Design the stub shaft on which one side of a palletizing robot's elbow turns, and which also carries a levelling lever outside it. All distances run outward from the upper arm's centre plane. The arm's hub ends at 84 mm and has a 50 mm bore, 26 mm deep, with a 0.8 mm chamfer at its mouth and an M16 thread in its floor. A taper bearing 60 × 95 × 23 sits at 100 to 123 mm, and its inner ring must be adjustable for preload. The lever's two taper bearings, 50 × 90 × 21.75, lie between 160 and 224 mm. Seals run at 90 to 98 mm on 60 mm, and at 138 to 146 and 150 to 158 mm on 56 mm. A cap closes the end at 244 mm. In motion the elbow bearing carries 14 kN, and links pull on the lever with 7.2 kN at 170 mm and 5.4 kN at 252 mm. 800 a year.

Everything here hangs from one end, so bending at the hub face decides the steel. The loads add up to 14 × 27.5 + 7.2 × 86 + 5.4 × 168 = about 1,910 N m. On the 50 mm spigot with its 17.5 mm bore that is about 160 MPa, which quenched and tempered 42CrMo4 carries with a wide margin where the shaft is smooth. But the corner between spigot and shoulder lies just where the bending peaks, and if it were sharp, a crack could start there. So that corner has a radius of 0.6 mm, which the chamfer of the hub's bore clears. The peak is then about 3.1 × 160 = 500 MPa, against a yield point of 650 MPa; if the load comes and goes without reversing, the swing of ±250 MPa stays under the 300 MPa or so that the steel endures.

The shaft is turned from bar, and spigot, seal land and bearing seats are ground in one holding so that both joints share one axis. The spigot is 25 mm long and 0.06 mm oversize for a press fit. A long M16 screw through the bore pulls the shoulder against the hub, its head sunk 23 mm into the outer end.

The diameters step down outward, 60, 56 and 50 mm, so the bearings and the two outer seals go on from the free end. The bearing seats are 0.02 mm oversize, so the inner rings are pressed on. An M60 × 2 thread behind the elbow bearing takes the nut that sets its preload. The lever's bearings are clamped against the 56 mm shoulder by a nut on M50 × 1.5. Alone, that shoulder is too low: its 0.8 mm chamfer leaves a face only 54.4 mm across, and this bearing needs at least 57 mm behind its inner ring. So the shoulder stands at 158 mm, and a hardened, ground ring 2 mm thick and 58 mm across fills the gap to the bearing at 160 mm. The ring is asked of the lever's designer, bored 50.2 mm with chamfered edges. It is laid in the lever before the lever's seal is pressed in, because the seal's 56 mm lip would not pass over it unharmed.

CAD program (FreeCAD, mm):

```python
"""Right elbow shaft."""

import FreeCAD as App
import Part
from FreeCAD import Vector

LEAD_IN = 0.8
SHAFT_PRESS = 0.06
BEARING_FIT = 0.02
ELBOW_BEARING = (60, 95, 23)
BELL_SEAL = (56, 90, 8)
BELL_NUT = (50, 70, 11)
ELBOW_NUT = (60, 80, 11)
NUT_PITCH = {30: 1.5, 40: 1.5, 50: 1.5, 60: 2}
ELBOW_SEAT = 100
ELBOW_HUB_HALF = 84
ELBOW_SPIGOT = (50, 25)
BELL_CONES = (160, 224)  # the lever is a bell crank; these are the backs of its two bearings' inner rings
RELIEF_WIDE = 3
SPIGOT_CORNER = 0.6  # radius where the bending peaks; the 0.8 chamfer of the hub's bore clears it
BELL_RING = 2  # thickness of the hardened ring, 58 across, between the shoulder and the lever's first bearing


def threaded_end(nut, start, end):
    """The bearing seat, the relief and the thread for a lock nut that bears at start."""
    return [(nut[0] + BEARING_FIT, start - RELIEF_WIDE), (nut[0] - 1.6 * NUT_PITCH[nut[0]], start), (nut[0], end)]


ELBOW_STACK = ELBOW_SEAT + ELBOW_BEARING[2]
ELBOW_END = 137
BELL_END = 237
ELBOW_STEPS = [(ELBOW_SPIGOT[0] + SHAFT_PRESS, ELBOW_HUB_HALF), *threaded_end(ELBOW_NUT, ELBOW_STACK, ELBOW_END)]
RIGHT_ELBOW_STEPS = [*ELBOW_STEPS, (BELL_SEAL[0], BELL_CONES[0] - BELL_RING), *threaded_end(BELL_NUT, BELL_CONES[1], BELL_END)]
HEAD_ROOM = 23  # the counterbore for an elbow shaft's screw


def shaft_profile(start, steps, bore):
    """The outline of a stepped shaft, with a lead-in on both ends and on each shoulder."""
    radii = [0, *(d / 2 for d, _ in steps), 0]
    ends = [start, *(z for _, z in steps)]
    outside = []
    for k in range(1, len(ends)):
        r, low, high = radii[k], ends[k - 1], ends[k]
        outside += [(r - LEAD_IN, low), (r, low + LEAD_IN)] if r - radii[k - 1] > 1.9 else [(r, low)]
        outside += [(r, high - LEAD_IN), (r - LEAD_IN, high)] if r - radii[k + 1] > 1.9 else [(r, high)]
    return [(bore / 2, ends[0]), *outside, (bore / 2, ends[-1])]


profile = shaft_profile(ELBOW_HUB_HALF - ELBOW_SPIGOT[1], RIGHT_ELBOW_STEPS, 17.5)
outline = Part.makePolygon([Vector(r, 0, z) for r, z in [*profile, profile[0]]])
piece = Part.Face(outline).revolve(Vector(0, 0, 0), Vector(0, 0, 1), 360)

spigot_radius = (ELBOW_SPIGOT[0] + SHAFT_PRESS) / 2
corner = [
    e for e in piece.Edges
    if isinstance(e.Curve, Part.Circle)
    and abs(e.Curve.Radius - spigot_radius) < 1e-4
    and abs(e.Curve.Center.z - ELBOW_HUB_HALF) < 1e-4
]
piece = piece.makeFillet(SPIGOT_CORNER, corner)

screw_seat = Part.makeCylinder(26 / 2, HEAD_ROOM, Vector(0, 0, BELL_END - HEAD_ROOM))
result = piece.cut(screw_seat)
Part.show(result)
```
